A robot's wrist camera needs a sleeve round its body, between a rear cover and a flat front plate. With z = 0 at the rear cover's rim and the view toward negative z, that rim is 46 × 62 mm with 12 mm corners. The plate's back lies at z = -62 and measures 39 × 55 mm with 7 mm corners. Four posts on a 25 × 41 mm pattern hold the plate at that distance, whatever the sleeve does. Foam strips 1.5 mm thick seal both ends and should be squeezed to 1 mm. At the rear a metal deck of 41.5 × 57.5 mm with 9.75 mm corners reaches forward to z = -2 and should centre the sleeve. The camera inside is 21 × 30 mm. The sleeve sees knocks and water jets, but carries no camera load. 500 a year.

The posts set the length, so the sleeve only has to close the gap and press evenly on its foam. It is 60 mm long: the 62 mm between rim and plate, less 1 mm of squeezed foam at each end.

I mould it in PC-ABS, which takes knocks on a moving wrist. The outline shrinks from the rear cover's size to the plate's, so both seams run flush. The same taper, about 3° a side on average, lets the part leave its mould without slides.

The wall is 2 mm throughout, which gives the foam strips a full 2 mm land at each end and keeps cooling even. At the rear the sleeve slips 1 mm over the deck with about 0.2 mm all round, which centres it without screws or clips. Both ends are open, so the camera and posts can be fitted first and the sleeve pushed over them.

The part in build123d (millimetres):

```python
"""Pod nose."""

import functools
from build123d import *

FOAM_LEFT = 2 / 3  # of a foam gasket's thickness, once it is squeezed
POD_HOOD = ((0, 46, 62, 12), (18, 44.5, 60, 12), (32, 39, 54, 12), (41, 29, 43, 11), (45, 16, 28, 7))  # z, depth, width, corner
POD_NOSE = ((0, 46, 62, 12), (-30, 43.5, 59.5, 10.5), (-62, 39, 55, 7))
POD_WALL = 2
POD_GASKET = 1.5
POD_GAP = FOAM_LEFT * POD_GASKET


@functools.cache
def pod_body(rows, inset=0):
    """A loft through the pod's sections; with inset, the room inside it."""
    with BuildPart() as body:
        for z, depth, width, corner in rows:
            rise = max(z, 0) / POD_HOOD[-1][0]  # always 0 in this sleeve; it only shapes the rear cover, above z = 0
            side = inset * (1 - 0.6 * rise**4)
            with BuildSketch(Plane.XY.offset(z - inset * rise**3)):
                RectangleRounded(depth - 2 * side, width - 2 * side, corner - side)
        loft()
    return body.part


def nose_body(inset=0):
    """The nose's loft, less the room for a gasket at each end."""
    with BuildPart() as body:
        add(pod_body(POD_NOSE, inset))
        split(bisect_by=Plane.XY.offset(-POD_GAP), keep=Keep.BOTTOM)
        split(bisect_by=Plane.XY.offset(POD_NOSE[-1][0] + POD_GAP))
    return body.part


with BuildPart() as nose:
    add(nose_body())
    add(nose_body(POD_WALL), mode=Mode.SUBTRACT)

result = nose.part
```
